- Fixed upper half of a telescopic tube that shields a laser beam between a mirror block and a cutting head, which moves up and down beneath it.
- Heights are measured down from the mirror block's port.
- Above: a square aluminium flange, 5 thick, on the port, with a 49 bore. This part hangs from its underside.
- Inside: a moving tube, 46 in outside diameter, on the same axis. Its top travels from 110 below the port to 40 above it.
- The moving tube's own flange rises to 130 below the port.
- The two tubes must overlap in every position and never touch.
- Purge air flows down through them.
- Yearly need: 40.

The length follows from the two ends of the stroke. With the head down, the inner tube's top is 110 below the port, so this tube must reach further than that. With the head up, a flange comes to 130. I end the tube at 115, which leaves an overlap of 5 mm at the bottom of the stroke and 15 mm of clearance at the top. As it starts under the 5 mm flange, it is 110 long.

The overlap is short, but the purge air blows outward through the gap and keeps dust away.

A 56 × 3 tube has a 50 mm bore. That gives 2 mm all round the moving tube. The flange's 49 mm bore, which the moving tube also passes through, is the narrowest place and leaves 1.5 mm, still enough for small errors in alignment. The wall stands wholly on the flange, 0.5 mm outside the edge of its bore, so it can be welded round the outside.

It is sawn from 6061-T6, welded to the flange and anodised black.

CAD program (FreeCAD, mm):

```python
"""Outer tube."""

import FreeCAD as App
import Part
from FreeCAD import Vector

BEAM_Z = 1550
MIRROR_FACE = 75
PORT_FLANGE = (104, 5, 49)
BEAM_TUBE = (56, 3)
TELESCOPE_Z = (1360, 1378)


def disc(d, z):
    return Part.makeCylinder(d / 2, z[1] - z[0], Vector(0, 0, z[0]))


size = BEAM_TUBE
end = BEAM_Z - MIRROR_FACE - TELESCOPE_Z[0]

part = disc(size[0], (PORT_FLANGE[1], end))
part = part.cut(disc(size[0] - 2 * size[1], (PORT_FLANGE[1], end)))

result = part
Part.show(result)
```
